Four of these per quadcopter, 4,000 a year: the beam that carries a motor. Distances run from the hub's centre along the beam.

Two 2 mm plates clamp its root, ending at 73.5. Their M3 holes are at 50 and 67, 10 either side of the axis. The upper plate has a square window with a corner on the axis at 51.6; keep the root out of it. Motor wires pass down through the plates on the axis, in 4.5 mm slots out to 64.

The motor is centred at 225, 28 mm across, with M3 threads on 16 and 19 mm circles, at 45 degrees to the beam, and a shaft end under 6 mm. It lifts 9 N; bending must stay under 1.5 mm. A flat brace bolts on underneath, M3 at 142 and 150, 12 off the axis: left on two beams, right on the others. A speed controller is tied on midway.

Stiffness sets the thickness. In woven carbon plate of 55 GPa, 19 mm wide and 5 thick, the beam bends 9 × 158³/(3 × 55,000 × 198) = 1.1 mm from the outer root screws; at 4 mm it would be 2.1. It is routed from plate, so root, beam and pad are one piece.

The root is 30 mm wide for the two screw rows and is forked to follow the window's corner. A long curve narrows it to 19 mm at 120. The pad widens again to 30 mm under the motor, with a 6 mm shaft hole and four slots that take both screw circles.

A lug on one side reaches the brace's two screws. The plate is flat and the other interfaces are symmetrical, so turning it over gives the opposite hand. Four 2.5 mm holes take the controller's ties. The wire slot runs out through the root.

CAD program (build123d, mm):

```python
"""Arm. One profile for both hands: two of the four are turned over."""

from math import sqrt
from build123d import *

M3_HOLE = 3.2
WHEELBASE = 450
MOTOR_R = WHEELBASE / 2
ARM_T, ARM_W, ROOT_W = 5, 19, 30
ROOT_R = 44  # the forked root follows the window of the upper plate
FLARE_END_R = 120
NECK_R, NECK_RADIUS = 200, 80
PAD_CORNER, PAD_RADIUS = (227, 16.5), 20
TIP_R, TIP_W, TIP_NOTCH = 246.5, 10, 2.5
LUG_R, LUG_L, LUG_H, LUG_RADIUS = 146, 12, 7, 3
LUG_SCREW_PITCH, LUG_SCREW_OFFSET = 8, 12
INNER_SCREW_R, OUTER_SCREW_R, ROOT_SCREW_SPAN = 50, 67, 20
TIE_HOLE, TIE_CENTRE, TIE_PITCH = 2.5, (146.5, -1), (26, 10)  # spare holes, which take the ties of a speed controller
SHAFT_HOLE = 6
MOTOR_SLOT_FROM, MOTOR_SLOT_TO = 7.5, 11  # takes the base of a 2212 motor: M3 screws 16 and 19 apart
WIRE_SLOT_W, WIRE_SLOT_END_R = 4.5, 64  # the motor wires pass both plates and the arm root
HUB_W, HUB_CUT, HUB_RADIUS = 125, 21, 2
HUB_CORNER_R = (HUB_W - HUB_CUT) / sqrt(2)
WINDOW_W = 73


def corners(sketch, *points):
    """The sketch's corners that lie nearest to these points."""
    return [sketch.vertices().sort_by_distance((x, y, 0))[0] for x, y in points]


LUG_SCREWS = [(LUG_R + side * LUG_SCREW_PITCH / 2, LUG_SCREW_OFFSET) for side in (1, -1)]

notch_r = WINDOW_W / sqrt(2)
with BuildPart() as arm:
    with BuildSketch() as outline:
        with BuildLine():
            Polyline((notch_r, 0), (ROOT_R, notch_r - ROOT_R), (ROOT_R, ROOT_W / 2), (HUB_CORNER_R, ROOT_W / 2))
            TangentArc((FLARE_END_R, ARM_W / 2), (HUB_CORNER_R, ROOT_W / 2), tangent=(-1, 0))
            Polyline((FLARE_END_R, ARM_W / 2), (NECK_R, ARM_W / 2), PAD_CORNER, (TIP_R, TIP_W / 2), (TIP_R, 0), (notch_r, 0))
        make_face()
        fillet(corners(outline, (NECK_R, ARM_W / 2)), NECK_RADIUS)
        fillet(corners(outline, PAD_CORNER), PAD_RADIUS)
        fillet(corners(outline, (ROOT_R, ROOT_W / 2)), HUB_RADIUS)
        mirror(about=Plane.XZ)
        # Notch in the tip
        notch_radius = (TIP_W**2 / 4 + TIP_NOTCH**2) / (2 * TIP_NOTCH)
        with Locations((TIP_R - TIP_NOTCH + notch_radius, 0)):
            Circle(notch_radius, mode=Mode.SUBTRACT)
        # Lug for the brace
        lug_top = [(LUG_R + side * LUG_L / 2, ARM_W / 2 + LUG_H) for side in (1, -1)]
        lug_foot = [(LUG_R + side * (LUG_L / 2 + LUG_H), ARM_W / 2) for side in (-1, 1)]
        Polygon(*lug_top, *lug_foot, align=None)
        fillet(corners(outline, *lug_top, *lug_foot), LUG_RADIUS)
        # Wire slot in the root
        SlotCenterPoint((ROOT_R, 0), (WIRE_SLOT_END_R - WIRE_SLOT_W / 2, 0), WIRE_SLOT_W, mode=Mode.SUBTRACT)
        # Motor pad
        with Locations((MOTOR_R, 0)):
            Circle(SHAFT_HOLE / 2, mode=Mode.SUBTRACT)
            with PolarLocations((MOTOR_SLOT_FROM + MOTOR_SLOT_TO) / 2, 4, 45):
                SlotCenterToCenter(MOTOR_SLOT_TO - MOTOR_SLOT_FROM, M3_HOLE, mode=Mode.SUBTRACT)
    extrude(amount=ARM_T)
    with Locations(*[(r, side * ROOT_SCREW_SPAN / 2) for r in (INNER_SCREW_R, OUTER_SCREW_R) for side in (1, -1)], *LUG_SCREWS):
        Hole(M3_HOLE / 2)
    with Locations(TIE_CENTRE), GridLocations(*TIE_PITCH, 2, 2):
        Hole(TIE_HOLE / 2)

result = arm.part
```
